Design the cover for the obstacle sensor of a toy quadcopter, 100,000 a year. It stands on a 31.8 mm flange at z 37.4 and covers a 26 mm board whose top is at z 40.4, held by two screws 1.7 × 6 that come from below at radius 10.5, at 270°, which is the front, and 100°, both anticlockwise from +x seen from above, with tips at z 44.3. On each diagonal an opaque 4.2 mm sleeve with a 940 nm infrared lamp points outward at z 43.8, its mouth at radius 14.3, and a tongue on the flange, 5.3 mm wide at its foot, rises below each sleeve; a receiver in the middle of the board must pick up scattered echoes from all sides. When the craft falls on its back the cover takes 20 N on its top, which may not pass z 55, and users should see which side is the front.

The receiver needs echoes from every side, so the whole cover lets infrared through: a clear grade of ABS, tinted, injection moulded with a wall of 0.95 mm.

It is half an ellipsoid, 30.4 mm across, and its top is at about z 50. Each lamp looks out through a 4.4 mm port in a flat face that leans 13°. Below the port the wall is notched down to the foot, where the flange's tongue fills it. The mould's core can then form the ports and shut off on the leaning faces, without slides.

Two bosses of 3.4 mm reach down to the board and clamp it; a rib ties each to the wall. Because the screws are not opposite each other, the dome fits only one way round.

Over the receiver is a flat grille with seven holes of 1.1 mm. A raised keyhole mark shows the front.

The part in CadQuery (millimetres):

```python
"""Dome."""

import math
import cadquery as cq

DRAFT = 0.6  # degrees, injection mouldings
ABS_WALL = 0.9
SEAT_Z = 36.5  # underside of the flange
DOME_Z = SEAT_Z + ABS_WALL
DOME_D, DOME_CENTRE_Z, DOME_RISE = 30.4, 36.8, 13.5
BEAD_D, BEAD_H = 31.2, 1.2
PORT_D, PORT_Z = 4.4, 43.8
HOOD_D, HOOD_FOOT_W = 6.4, 7.4
NOTCH_FOOT_W = 5.6
FACE_R, FACE_LEAN = 15.8, 13  # flat face of a port, at the dome's foot
GRILLE_D, GRILLE_Z = 6.2, 49.8
GRILLE_HOLE_D, GRILLE_RING_D, GRILLE_HOLES = 1.1, 3.6, 6
MARK_W, MARK_L, MARK_STEM_W, MARK_STEM_END, MARK_RISE = 2.2, 2.6, 1, 14, 0.3  # keyhole mark at the front
DOME_SCREW_R, DOME_BOSS_D = 10.5, 3.4
DOME_SCREW_ANGLES = (270, 100)  # not opposite, so that board and dome fit only one way round
STANDOFF_TOP = 1.3
BOARD_T = 0.8
SENSOR_Z = 39.6
SENSOR_TOP = SENSOR_Z + BOARD_T
EMITTER_R = 7.4
BODY_SCREW = (1.7, 6, 3.2, 1.4)
PILOT = 0.8  # of the screw's diameter


def lean(height, angle=DRAFT):
    """What a wall of that height gains by its draft."""
    return height * math.tan(math.radians(angle))


def polar(radius, angle):
    return radius * math.cos(math.radians(angle)), radius * math.sin(math.radians(angle))


def turned(*points):
    """The solid that an outline of (radius, height) sweeps about Z."""
    return cq.Workplane("XZ").polyline(points).close().revolve(360, (0, 0, 0), (0, 1, 0))


def pin(diameter, start, end, angle=DRAFT):
    """A drafted pin that has this diameter at the height start and narrows toward end."""
    return turned((0, start), (diameter / 2, start), (diameter / 2 - lean(abs(end - start), angle), end), (0, end))


def block(width, length, start, end, at=(0, 0), angle=DRAFT):
    """A drafted block that has this size at the height start and narrows toward end."""
    return (
        cq.Workplane("XY", origin=(at[0], at[1], start))
        .rect(width, length)
        .extrude(end - start, taper=angle)
    )


DOME_SCREWS = [polar(DOME_SCREW_R, a) for a in DOME_SCREW_ANGLES]


def dome_body(inset=0):
    """The dome's plain outside; with an inset, its inside."""
    radius, rise = DOME_D / 2 - inset, DOME_RISE - inset
    foot = math.asin((DOME_Z - DOME_CENTRE_Z) / rise)
    return (
        cq.Workplane("XZ")
        .moveTo(0, DOME_Z)
        .lineTo(radius * math.cos(foot), DOME_Z)
        .ellipseArc(radius, rise, math.degrees(foot), 90, sense=1)
        .close()
        .revolve(360, (0, 0, 0), (0, 1, 0))
    )


def arch(diameter, foot, start, shift=0):
    """A round-topped prism along +X, from start out to the leaning face of a port."""
    face, top = FACE_R + shift, DOME_Z + DOME_RISE
    side = (
        cq.Workplane("XZ")
        .polyline([(start, DOME_Z), (face, DOME_Z), (face - lean(DOME_RISE, FACE_LEAN), top), (start, top)])
        .close()
        .extrude(DOME_D / 2, both=True)
    )
    return (
        cq.Workplane("YZ", origin=(start, 0, 0))
        .moveTo(diameter / 2, PORT_Z)
        .lineTo(foot / 2, DOME_Z)
        .lineTo(-foot / 2, DOME_Z)
        .lineTo(-diameter / 2, PORT_Z)
        .threePointArc((0, PORT_Z + diameter / 2), (diameter / 2, PORT_Z))
        .close()
        .extrude(DOME_D)
        .intersect(side)
    )


def front_mark():
    stem = MARK_STEM_END - DOME_SCREW_R
    return (
        cq.Workplane("XY", origin=(0, -DOME_SCREW_R, DOME_Z))
        .ellipse(MARK_W / 2, MARK_L / 2)
        .extrude(2 * DOME_RISE)
        .moveTo(0, -stem / 2)
        .rect(MARK_STEM_W, stem)
        .extrude(2 * DOME_RISE)
        .intersect(dome_body(-MARK_RISE))
    )


def dome_room():
    """The inside of the dome, less its two screw bosses, their ribs and the pad under the grille."""
    room = dome_body(ABS_WALL + 0.05)
    for x, y in DOME_SCREWS:
        room = room.cut(pin(DOME_BOSS_D, SENSOR_TOP, GRILLE_Z, -DRAFT).translate((x, y, 0)))
    rib = block(4, ABS_WALL, SENSOR_TOP + 0.6, GRILLE_Z, (DOME_SCREW_R + 3, 0), -DRAFT)
    for angle in DOME_SCREW_ANGLES:
        room = room.cut(rib.rotate((0, 0, 0), (0, 0, 1), angle))
    return room.cut(pin(GRILLE_D + ABS_WALL, GRILLE_Z - ABS_WALL, GRILLE_Z + 1, -45))


def grille_holes():
    ring = [polar(GRILLE_RING_D / 2, i * 360 / GRILLE_HOLES) for i in range(GRILLE_HOLES)]
    return (
        cq.Workplane("XY", origin=(0, 0, GRILLE_Z - ABS_WALL))
        .pushPoints([(0, 0)] + ring)
        .circle(GRILLE_HOLE_D / 2)
        .extrude(ABS_WALL)
    )


def make_dome():
    port_angles = (45, 135, 225, 315)
    dome = (
        dome_body()
        .union(turned((0, DOME_Z), (BEAD_D / 2, DOME_Z), (BEAD_D / 2, DOME_Z + BEAD_H - 0.3),
                      (BEAD_D / 2 - 0.6, DOME_Z + BEAD_H + 0.1), (0, DOME_Z + BEAD_H + 0.1)))
        .union(front_mark())
    )
    hood = arch(HOOD_D, HOOD_FOOT_W, EMITTER_R)
    for angle in port_angles:
        dome = dome.union(hood.rotate((0, 0, 0), (0, 0, 1), angle))
    dome = dome.cut(dome_room())
    notch = arch(PORT_D, NOTCH_FOOT_W, EMITTER_R, 1)
    for angle in port_angles:
        dome = dome.cut(notch.rotate((0, 0, 0), (0, 0, 1), angle))
    pilot = pin(PILOT * BODY_SCREW[0], SENSOR_TOP, SENSOR_Z - STANDOFF_TOP + BODY_SCREW[1] + 0.6, 0)
    for x, y in DOME_SCREWS:
        dome = dome.cut(pilot.translate((x, y, 0)))
    return dome.cut(pin(GRILLE_D, GRILLE_Z, GRILLE_Z + 1, -20)).cut(grille_holes())


result = make_dome()
```
